Customers push 8 mm bore hose onto the two ports of a bench chiller, so we need 4,000 of these tails a year. Each port is an M16x1 male thread with a flat end face and a 9 mm bore; an O-ring of 1.5 mm cord lies in a recess 12.6 mm wide and 1.2 mm deep in that face. A union nut pulls the tail against it. The nut is 15 mm wide inside, and its 2.5 mm lip has a 10.3 mm hole that must pass over the hose end. Pressure reaches 0.35 bar and flow 6 L/min, with water or glycol between -10 and 40 °C. The tail must come off and go back on many times.

The nut and the O-ring fix the foot, and the hose fixes the tail. A collar of 14.6 mm turns freely inside the nut and covers the 12.6 mm recess, so its flat face squeezes the cord from 1.5 to 1.2 mm, or 20%. It is 2.5 mm thick and gives the nut's lip 2.1 mm to bear on all round.

Above it a 10 mm shank centres the lip. Three barbs of 9.4 mm on an 8 mm core still pass the 10.3 mm hole and stretch the hose by 17%. Their long slopes face the tip, and their steep sides hold against a pull.

The bore is 6 mm, which leaves 1 mm of wall under the barbs. At 6 L/min the liquid runs at 3.5 m/s and takes about 0.06 bar, the price of fitting inside an 8 mm hose. It is turned from stainless 303 and passivated.

The model, in CadQuery:

```python
"""Hose barb."""

import cadquery as cq

BARB_COLLAR, BARB_COLLAR_L, BARB_L, BARB_BORE = 14.6, 2.5, 28, 6

BARB_PROFILE = [(BARB_COLLAR / 2, 0), (BARB_COLLAR / 2, BARB_COLLAR_L), (5, BARB_COLLAR_L), (5, 8), (4, 9),
                *[(r, BARB_L - 6 * k - z) for k in (2, 1, 0) for r, z in ((4, 5), (4.7, 4.2), (4.7, 3.7), (4, 0))]]  # for DN 8 hose

barb = (
    cq.Workplane("XZ")
    .polyline([(BARB_BORE / 2, 0), *BARB_PROFILE, (BARB_BORE / 2, BARB_L)])
    .close()
    .revolve(360, (0, 0, 0), (0, 1, 0))
)

result = barb
```
